- Holds a motor lead just ahead of its socket, so that the contacts carry no weight.
- Datum: the inside of an upright back panel, at the height of the face on which the lead's clip lies.
- The clip is a rubber-lined band 12 mm wide, fixed by one M5 screw 72 mm ahead of the panel. One of these parts carries a second clip, 15 mm beside the first.
- The panel offers two 5.5 mm holes, 15 mm apart, 21 mm below the datum.
- A fitter may tug a lead with about 50 N.
- Leads brush past it, so no edge may cut them.
- 480 a year.

One bend does the job: an arm for the clip, a foot for the panel. It is laser cut from 3 mm 5052-H32, which bends without cracking at the 4 mm inside radius.

The arm reaches 80 mm, 8 mm past the clip's screw. Both legs are 30 mm wide, which leaves 7.5 mm from the centre of each hole to the edge. The foot is 30 mm high, so its holes stay well clear of the bend and there is room for nuts.

A 50 N tug at 72 mm makes 3,600 N mm. The weakest section is the foot across its two holes, 19 mm wide and 3 mm thick: 3,600 / 28.5 = 126 MPa, under the alloy's yield of about 190.

Two holes in the arm let the same piece take a clip on either side, or two at once. The free corners are rounded to 3 mm, and tumbling takes the edge off everything a lead can touch.

The part in build123d (millimetres):

```python
"""Lead bracket. Origin where the arm's top meets the panel; the arm reaches forward, the foot down."""

from build123d import *

CLEARANCE = {3: 3.4, 4: 4.5, 5: 5.5, 6: 6.6, 8: 9, 12: 13.5}
BRACKET_W, BRACKET_T, BRACKET_R, BRACKET_CORNER = 30, 3, 4, 3
BRACKET_ARM, BRACKET_FOOT = 80, 30
BRACKET_PITCH, ARM_HOLES, BRACKET_BOLTS = 15, 72, 21  # of both pairs of holes; from the panel; under the arm's top
DOWN = (Align.CENTER, Align.CENTER, Align.MAX)


def bore(diameter, depth):
    """A flat-bottomed hole down from each present location."""
    Cylinder(diameter / 2, depth, align=DOWN, mode=Mode.SUBTRACT)


def bent_strip(thickness, radius, *path):
    """The section of bent sheet: the path is its inside face, and it turns left."""
    with BuildSketch() as section:
        with BuildLine() as line:
            FilletPolyline(*path, radius=radius)
            offset(amount=thickness, side=Side.RIGHT)
        make_face()
    return section.sketch


with BuildPart() as bracket:
    extrude(Plane.YZ * bent_strip(BRACKET_T, BRACKET_R, (-BRACKET_T, -BRACKET_FOOT), (-BRACKET_T, -BRACKET_T), (-BRACKET_ARM, -BRACKET_T)), BRACKET_W / 2, both=True)
    fillet(bracket.edges().filter_by(Axis.Z).group_by(Axis.Y)[0] + bracket.edges().filter_by(Axis.Y).group_by(Axis.Z)[0], BRACKET_CORNER)
    with Locations(Pos(0, -ARM_HOLES), Pos(0, 0, -BRACKET_BOLTS) * Rot(-90, 0, 0)), GridLocations(BRACKET_PITCH, 0, 2, 1):
        bore(CLEARANCE[5], BRACKET_T)

result = bracket.part
```
